Opposite its tilt motor, a drone's 0.2 kg gimbal camera turns on a hollow journal in a ball bearing of 10 × 19 × 5 mm, and this side arm holds that bearing, with 15 N on it in a hard landing. Distances count outward and rearward from the crossing of the roll and tilt axes: the bearing lies between 33.5 and 38.5 mm out, while a cross bar 28 mm high ends 32.5 mm out and 38 to 48 mm back, with pilot holes 43 mm back and 9 mm above and below the axis. The camera's leads arrive through a 6.5 mm duct in the bar and must enter the journal's 7 mm bore from outside with their small plugs on. The yoke rolls 45° either way under an arm 51 mm above the axis; 100 are needed a year.

The bearing must line up with a motor on a separate arm, which sintered parts alone will not guarantee. Its seat is therefore 19.4 mm across, 0.2 mm larger all round, and the epoxy sets with the yoke closed, so the motor aligns it. A 17 mm shoulder stops the outer ring.

The leads need room to turn into the journal. Behind the shoulder the 17 mm bore runs on to 47 mm, which leaves a 2 mm outer wall. A 6.5 mm high duct joins this chamber to the hollow of the arm and passes 1.6 mm behind the bearing's seat.

Rain that follows the leads would stand 5 mm deep behind the bearing, up to the duct's floor, so a 4 mm drain leads straight down from the chamber, 43 mm out and directly below the axis. A hole forward from the bearing's seat would miss the chamber: the outer ring covers it there, and epoxy can creep out. The drain is 9 mm long, and surface tension at its mouth can hold up 7 mm of water, so the chamber empties; a 2.5 mm hole could hold up 12 mm and leave 3 mm standing in the chamber.

The rest of the arm is open toward the camera, so the leads are laid in and only have to be threaded through this duct. Two screws through 4 mm of wall hold it to the bar.

PA12 is sintered with the seat's axis upright, which keeps the seat round.

The model, in FreeCAD:

```python
"""Bearing cheek."""

import FreeCAD as App
import Part
from FreeCAD import Vector

WALL = 1.6
BOND = 0.2  # epoxy line
CLEAR_M2 = 2.4
HEAD_ROOM_TAPPING = 4.8
CAMERA_W = 63
CHEEK_X, CHEEK_OUT, CHEEK_D, YOKE_H = 32.5, 49, 46, 28
CHEEK_WALL, CHEEK_BEVEL, CHEEK_POCKET_Y, DRAIN_X, DRAIN_D = 2, 3, 20, 43, 4
BAR_Y = 38
BAR_T = 10
BAR_SCREW_Z = 9
DUCT = 6.5
CHEEK_GRIP = 4
SMALL_MOTOR = (28, 12, 16, 2)
TRUNNION_FLANGE = (12.5, 1.5)
BEARING_D = 19
BEARING_W = 5
END_FLOAT = 0.5
BEARING_OFFSET = TRUNNION_FLANGE[1] + END_FLOAT
BEARING_SEAT_D, BEARING_SHOULDER_D = BEARING_D + 2 * BOND, 17  # the epoxy sets with the yoke closed, in line with the motor
SIDES = (-1, 1)


def block(x0, x1, y0, y1, z0, z1):
    """A box between two x positions, over a rectangle in y and z."""
    return Part.makeBox(abs(x1 - x0), y1 - y0, z1 - z0, Vector(min(x0, x1), y0, z0))


def rod(x0, x1, centre, diameter):
    """A cylinder along x from x0 to x1, its centre given in y and z."""
    return Part.makeCylinder(diameter / 2, abs(x1 - x0), Vector(x0, *centre), Vector(x1 - x0, 0, 0))


BAR_SCREWS = [(BAR_Y + BAR_T / 2, side * BAR_SCREW_Z) for side in SIDES]
POCKET_Z = YOKE_H / 2 - CHEEK_WALL
TILT_SEAT, BEARING_X = CAMERA_W / 2 + SMALL_MOTOR[1], CAMERA_W / 2 + BEARING_OFFSET
CHEEK_DUCT = (0, CHEEK_POCKET_Y + 1, -DUCT / 2, DUCT / 2)


def cheek(side):
    """One arm of the yoke with its conical head, hollow toward the camera."""
    back, inner, outer = BAR_Y + BAR_T, side * CHEEK_X, side * CHEEK_OUT
    knee = BAR_Y - 2 * CHEEK_WALL
    plan = [(inner, 0), (outer, 0), (outer, knee), (side * (CHEEK_OUT - CHEEK_BEVEL), back), (inner, back)]
    corners = [Vector(x, y, -YOKE_H / 2) for x, y in plan]
    arm = Part.Face(Part.makePolygon(corners + corners[:1])).extrude(Vector(0, 0, YOKE_H))
    head = Part.makeCone(CHEEK_D / 2, (YOKE_H + 1) / 2, CHEEK_OUT - CHEEK_X, Vector(inner, 0, 0), Vector(side, 0, 0))
    arm = arm.fuse(head).removeSplitter()

    pocket = block(inner, side * (CHEEK_OUT - CHEEK_WALL), CHEEK_POCKET_Y, knee, -POCKET_Z, POCKET_Z)
    pocket = pocket.makeFillet(2, [e for e in pocket.Edges if e.BoundBox.XLength > 1 and e.BoundBox.YLength < 0.1 and e.BoundBox.ZLength < 0.1])
    arm = arm.cut(pocket)
    arm = arm.cut(block(inner, side * TILT_SEAT, knee - 1, back - WALL, -DUCT / 2, DUCT / 2))
    grip = inner + side * CHEEK_GRIP
    for screw in BAR_SCREWS:
        arm = arm.cut(rod(inner, grip, screw, CLEAR_M2))
        arm = arm.cut(rod(grip, grip + outer - inner, screw, HEAD_ROOM_TAPPING))
    return arm.removeSplitter()


shoulder, floor = BEARING_X + BEARING_W, CHEEK_OUT - CHEEK_WALL
arm = cheek(-1)
arm = arm.cut(rod(-CHEEK_X, -shoulder, (0, 0), BEARING_SEAT_D))
arm = arm.cut(rod(-CHEEK_X, -floor, (0, 0), BEARING_SHOULDER_D))
arm = arm.cut(block(-floor, -shoulder - WALL, *CHEEK_DUCT))
# the drain, straight down from the chamber behind the bearing
arm = arm.cut(Part.makeCylinder(DRAIN_D / 2, CHEEK_D, Vector(-DRAIN_X, 0, 0), Vector(0, 0, -1)))

result = arm.removeSplitter()
Part.show(result)
```
